On top of a robot's outer arm a panel carries the swivel gland of the cable conduit, and it has to stay put when the plastic cover is taken off. The support for it stands on the arm's rim at z 288, on M4 threads at (−52, 47) and (−22, 47), with x and y from the elbow axis. It must hold the panel's underside gasket at z 433 and take M4 screws at (−75, ±18) and (29, ±18) for the panel and (−94, ±19) for the cover's roof; a separate brace with its own nuts comes up under the first pair. The panel is 120 × 54 mm with its middle at x −24, and the gasket seals both the panel and the cover's roof round it. Leave the middle open for the gland's 42 mm nut on the axis, fittings forward to x −68 within y ±22, and a button at x −70. A 60 mm square motor stands on the axis up to z 344, the cover's wall leans in from y 56 at the rim to y 50 at z 409 and rounds over above that, and two cables need tying at about z 380. Yearly need: 600.

The support must get from a rim at one side to a frame over the middle, round a motor. A Z of 3 mm steel sheet does it: foot, upright leg and top, cut by laser, bent twice and zinc plated.

The leg's inner face is at y 36, 6 mm from the motor, and the foot ends at y 53, inside the cover. The leg is 46 mm wide, enough for both foot screws. Alone it would sway under the conduit's pull, so the frame's holes at x −75 are plain 4.5 mm ones, and the panel's screws pass through them into the brace. The other four points get pressed-in M4 nuts, because nobody can hold a nut under there.

The top is a frame of 145 × 64 mm with a 44 mm wide opening, round about the gland and widened by a 19 mm circle for the button. Its edge gives the gasket an unbroken seat. Two 6 × 3 mm slots in the leg take a cable tie.

CAD program (CadQuery, mm):

```python
"""Harness bracket. A Z of sheet: its foot stands on the arm's rim, its top carries the user panel and is screwed to the cover, and two cables are tied to its leg."""

import cadquery as cq

CLEAR = {3: 3.4, 4: 4.5, 5: 5.5, 6: 6.6, 8: 9}
CLINCH_HOLE = 5.4
FOAM_SET = 4


def both_sides(*points):
    return [(x, side * y) for x, y in points for side in (1, -1)]


BAND_TOP = 288
BRACKET_HOLES = [(-52, 47), (-22, 47)]
COVER_TOP = 440
COVER_WALL = 3
ROOF_HOLES = both_sides((-94, 19))
HATCH_FRONT, HATCH_HALF, HATCH_R = -68, 22, 6
USER_T = COVER_WALL
USER_HOLES = both_sides((-75, 18), (29, 18))
BUTTON = (-70, 0)
BUTTON_ROOM = 19
BRACKET_T, BRACKET_Y, BRACKET_FOOT_Y, BRACKET_FROM, BRACKET_TO = 3, 36, 53, -60, -14
BRACKET_TOP, FRAME_FRONT, FRAME_REAR, FRAME_HALF, FRAME_R = COVER_TOP - USER_T - FOAM_SET, -104, 41, 32, 20
TIE_X = -48
TIE_Z = 382
TIE_SPAN = 10
TIE_SLOT = (6, 3)
TIE_SLOTS = [(TIE_X, TIE_Z + side * (TIE_SPAN + TIE_SLOT[1]) / 2) for side in (1, -1)]


def frame(z, t, *holes):
    """A frame that lies under the edge of the user panel and under the cover's rim round it; holes: (points, diameter)."""
    plane = cq.Workplane("XY", origin=(0, 0, z))
    opening = (
        plane.moveTo(0, -HATCH_HALF)
        .threePointArc((HATCH_HALF, 0), (0, HATCH_HALF))
        .lineTo(HATCH_FRONT, HATCH_HALF)
        .lineTo(HATCH_FRONT, -HATCH_HALF)
        .close()
        .extrude(t)
        .edges("|Z").edges("<X").fillet(HATCH_R)
    )
    body = (
        plane.center((FRAME_FRONT + FRAME_REAR) / 2, 0)
        .rect(FRAME_REAR - FRAME_FRONT, 2 * FRAME_HALF)
        .extrude(t)
        .edges("|Z").fillet(FRAME_R)
        .cut(opening)
        .cut(cq.Workplane("XY", origin=(*BUTTON, z)).circle(BUTTON_ROOM / 2).extrude(t))
    )
    for points, d in holes:
        body = body.cut(cq.Workplane("XY", origin=(0, 0, z)).pushPoints(points).circle(d / 2).extrude(t))
    return body


t, top = BRACKET_T, BRACKET_TOP
bracket = (
    cq.Workplane("YZ", origin=(BRACKET_FROM, 0, 0))
    .moveTo(FRAME_HALF, top)
    .lineTo(BRACKET_Y - t, top)
    .tangentArcPoint((BRACKET_Y + t, top - 2 * t), relative=False)
    .lineTo(BRACKET_Y + t, BAND_TOP + 2 * t)
    .tangentArcPoint((BRACKET_Y + 2 * t, BAND_TOP + t), relative=False)
    .lineTo(BRACKET_FOOT_Y, BAND_TOP + t)
    .lineTo(BRACKET_FOOT_Y, BAND_TOP)
    .lineTo(BRACKET_Y + 2 * t, BAND_TOP)
    .tangentArcPoint((BRACKET_Y, BAND_TOP + 2 * t), relative=False)
    .lineTo(BRACKET_Y, top - 2 * t)
    .tangentArcPoint((BRACKET_Y - t, top - t), relative=False)
    .lineTo(FRAME_HALF, top - t)
    .close()
    .extrude(BRACKET_TO - BRACKET_FROM)
)
bracket = bracket.union(frame(top - t, t, (USER_HOLES[:2], CLEAR[4]), (USER_HOLES[2:] + ROOF_HOLES, CLINCH_HOLE)))
bracket = bracket.cut(
    cq.Workplane("XY", origin=(0, 0, BAND_TOP)).pushPoints(BRACKET_HOLES).circle(CLEAR[4] / 2).extrude(t)
)
bracket = bracket.cut(
    cq.Workplane("XZ", origin=(0, BRACKET_Y, 0)).pushPoints(TIE_SLOTS).slot2D(*TIE_SLOT).extrude(-t)
)

result = bracket
```
